- Brings the light of a status lamp on a circuit board up to the deck of a small indoor robot, where it shows as a dot.
- All heights from the seat in the deck's underside, in mm, on one upright axis.
- Deck: hole 2.4 across above the seat, outer surface at +2.1; below the seat a bore 3.4 across, 2.6 deep.
- Lamp: its top is at −16.4, and it must not be touched.
- A finger may press on the dot.
- Quantity: 20,000 a year.

The lamp is 18.5 mm below the deck's surface, too far for a plain window to give a clear dot. A solid stem carries the light instead. Clear PC suits this and stands a press better than brittle acrylic.

The tip is 2.2 mm across and 2 mm long, so it ends just under the deck's surface. Below it a body 3.2 mm across makes a shoulder against the seat, which sets its height, and gives glue a length of 2.6 mm to hold it against a finger's press. Both steps have 0.1 mm of room all round. A 0.2 mm chamfer on the shoulder clears the corner of the bore.

The stem runs 13.3 mm further down and stops 0.5 mm above the lamp. It narrows from 2.8 to about 2.45 mm, which is the draft that lets so long a pin leave its injection mould.

CAD program (build123d, mm):

```python
"""Status light guide."""

import math
from build123d import *

UP = (0, 0, 1)
DOWN = (0, 0, -1)
DRAFT = 0.75
PIPE_TIP, PIPE_BODY = (2.2, 2), (3.2, 2.6)  # diameter and length of a light pipe's two steps
STATUS_SEAT_Z = 33.4
BOARD_Z = 14.6
BOARD_T = 1.6


def tan(a):
    return math.tan(math.radians(a))


def pin(at, way, d, length, draft=DRAFT):
    """A round boss or hole, d across at its start, that narrows along its way (widens, if draft is negative)."""
    plane = Plane(at, z_dir=way)
    return Solid.make_cone(d / 2, d / 2 - length * tan(draft), length, plane) if draft else Solid.make_cylinder(d / 2, length, plane)


reach = STATUS_SEAT_Z - PIPE_BODY[1] - BOARD_Z - BOARD_T - 1.3

with BuildPart() as pipe:
    add(pin((0, 0, 0), UP, *PIPE_TIP))
    add(pin((0, 0, 0), DOWN, *PIPE_BODY, 0))
    chamfer(pipe.edges().filter_by(GeomType.CIRCLE).filter_by(lambda e: abs(e.center().Z) < 0.01).sort_by(SortBy.RADIUS)[-1], 0.2)
    if reach:
        add(pin((0, 0, -PIPE_BODY[1]), DOWN, PIPE_BODY[0] - 0.4, reach))

result = pipe.part
```
